A robot's wrist takes its bend pinion as a preset cartridge, and this part holds the pinion's bearings. Positions are in mm from the wrist's centre, back along the forearm. Two 30 × 47 × 9 bearings stand at 44 and 137, and a 47 × 7 lip seal at 149 to 156. The ductile-iron wrist base has a 66 mm bore from 40 to 150, then an 84 mm recess to 153, with four M4 threads on a 75 mm circle in its floor. The forearm follows with its own 84 mm recess, from 153 to 159.5, and needs centring on the wrist. Gear mesh is set by moving the whole cartridge with shims of 0.2 to 0.8 mm. The front bearing carries about 1.7 kN, no grease may pass outside the part, and 1,200 are needed a year.

Both bearings must share one axis, so their seats belong in one piece, ground in one holding. C45 steel expands much like the bearings and the iron base, which keeps the fits. The sleeve is turned from both ends.

The body is 65.92 mm across and slides into the 66 mm bore. Bearing seats are 46.99 mm for a light press, with a 42 mm bore between them as shoulders. The rear seat runs on to the end face and takes the seal too.

A collar at 150.5 to 156 mm rests on the shim, here 0.5 mm, and takes four M4 screws. At 83.92 mm across, it fits the recess of the wrist base and stands 3 mm out of it, so it also centres the forearm. An O-ring groove with a 63 mm root shuts the way round the outside and leaves 8 mm of wall over the bearing.

CAD program (CadQuery, mm):

```python
"""Bearing sleeve."""

import cadquery as cq

LEAD_IN = 0.5
PILOT_PLAY = 0.08  # comes off the spigot
SNUG = 0.01  # off the seat of a pressed outer ring: M6
CLEARANCE = {3: 3.4, 4: 4.5, 5: 5.5, 6: 6.6, 8: 9, 10: 11, 12: 13.5, 16: 17.5, 20: 22}
SHIM = 0.5
CORD_GROOVE = 2.7
SLEEVE_RING = 63
B_REAR_BEARING = 137
SLEEVE_COLLAR, SLEEVE_PCD, SLEEVE_SCREWS = 84, 75, 4

spigot = (66 - PILOT_PLAY) / 2
collar = (SLEEVE_COLLAR - PILOT_PLAY) / 2
seat = (47 - SNUG) / 2
bore = 42 / 2

# up the outside and down the bore, with the square outer corners broken
sleeve = (
    cq.Workplane("XZ")
    .polyline([
        (spigot - LEAD_IN, 44),
        (spigot, 44 + LEAD_IN),
        (spigot, 150 + SHIM),
        (collar - LEAD_IN, 150 + SHIM),
        (collar, 150 + SHIM + LEAD_IN),
        (collar, 156 - LEAD_IN),
        (collar - LEAD_IN, 156),
        (seat + LEAD_IN, 156),
        (seat, 156 - LEAD_IN),
        (seat, B_REAR_BEARING),
        (bore + LEAD_IN, B_REAR_BEARING),
        (bore, B_REAR_BEARING - LEAD_IN),
        (bore, 53 + LEAD_IN),
        (bore + LEAD_IN, 53),
        (seat, 53),
        (seat, 44 + LEAD_IN),
        (seat + LEAD_IN, 44),
    ])
    .close()
    .revolve(360, (0, 0, 0), (0, 1, 0))
)

# groove for the cord seal
groove = (
    cq.Workplane("XY", origin=(0, 0, 140))
    .circle((66 + 1) / 2)
    .circle(SLEEVE_RING / 2)
    .extrude(CORD_GROOVE)
)

result = (
    sleeve.cut(groove)
    .faces(">Z")
    .workplane(origin=(0, 0, 156))
    .polarArray(SLEEVE_PCD / 2, 0, 360, SLEEVE_SCREWS)
    .hole(CLEARANCE[4], 6)
)
```
